A dispensing pump is held on a bottle by a loose screw cap. This ring, fixed on the pump's valve block, is what the cap pulls down. Heights count up from the gasket's top face, on the common axis.

The ring meets:
- the block's spigot, 31 mm in diameter, entering from above, with a 29 mm groove from 6.0 to 8.5 mm. Its end is tapered as a lead-in, from 29.6 mm across at 0 to the full 31 mm at 1.5 mm;
- the block's shoulder, at 8.5 mm;
- four half-round keyways in the spigot, 4 mm wide, centred 15.7 mm from the axis at 45°, 135°, 225° and 315°, open at the bottom;
- the cap's ceiling, landing at 3.0 mm, with a 36.5 mm hole that reaches up to 7.0 mm. The cap must turn freely and stay centred;
- the gasket, 41.8 mm outside, which needs support to its edge.

Tightening drags on the ring with up to 2 N·m, and it must not turn. It goes on by hand press, without loose fasteners, after the cap. Reagent may splash it. 3,000 are needed yearly.

The ring has to go on with a push and then neither drop nor turn. PP suits that: it resists the splashes and can stretch over a snap. It is injection moulded.

A bead inside the top edge stands 0.6 mm into the groove. Passing the spigot stretches it by 1.2 / 29.8 = 4.0%, which PP takes once without harm. A sloped edge under the bead bears on the groove's corner and draws the ring up to the shoulder. The bore is 0.08 mm under the spigot's size, so there is no rattle.

Four half-round splines fill the keyways. At 2 N·m each carries 2,000 / (4 × 14.6) = 34 N. They taper slightly, for mould draft and an easy start.

The flange is 3 mm thick and 41.8 mm across, so it backs the gasket right out to its edge. Above it a 36 mm step centres the cap with 0.25 mm of play all round.

The model, in build123d:

```python
"""Seat ring. Pressed on the block's spigot: the bead snaps into the groove and draws the ring up, and splines stop it turning."""

from build123d import *

RING_Z = 244
PORT_Z = 275
COLLAR_BORE = 36.5
RING_D = 41.8
RING_NECK_D = 35
RING_FLANGE = 3
RING_BEAD = 0.6
SPLINES, SPLINE_D, SPLINE_R = 4, 4, 15.7  # they key the seat ring to the block
BLOCK_FOOT = -22.5
SPIGOT_D = 31
RELIEF = 2.5
PRESS = 0.08
CUT = Mode.SUBTRACT


def turned(*profile):
    """A solid of revolution about z."""
    with BuildPart() as p:
        with BuildSketch(Plane.XZ):
            Polygon(*profile, align=None)
        revolve(axis=Axis.Z)
    return p.part


def ring(bore, d, z0, z1):
    return turned((bore / 2, z0), (d / 2, z0), (d / 2, z1), (bore / 2, z1))


def spindle(outline, *grooves):
    with BuildPart() as p:
        add(turned((0, outline[0][1]), *outline, (0, outline[-1][1])))
        for r, z0, z1 in grooves:
            add(ring(2 * r, 50, z0, z1), mode=CUT)
    return p.part


top, bore, neck, pilot = PORT_Z + BLOCK_FOOT - RING_Z, (SPIGOT_D - PRESS) / 2, RING_NECK_D / 2, COLLAR_BORE / 2 - 0.25
edge, bead = top - RELIEF, SPIGOT_D / 2 - RING_BEAD
spline = split(spindle([(SPLINE_D / 2 - 0.07, 0), (SPLINE_D / 2, top - 1), (SPLINE_D / 2 - 0.4, top)]), Plane.YZ, Keep.BOTTOM)
with BuildPart() as p:
    add(turned((bore + 0.06, 0), (RING_D / 2, 0), (RING_D / 2 - 0.05, RING_FLANGE), (pilot, RING_FLANGE), (pilot - 0.02, RING_FLANGE + 1.8), (neck, RING_FLANGE + 2.8),
               (neck - 0.06, top), (bead + 0.4, top), (bead, top - 1), (bead + 0.03, edge + 0.2), (bore - 0.2, edge + 0.2), (bore, edge)))
    with PolarLocations(SPLINE_R, SPLINES, start_angle=45):
        add(spline)

result = p.part
```
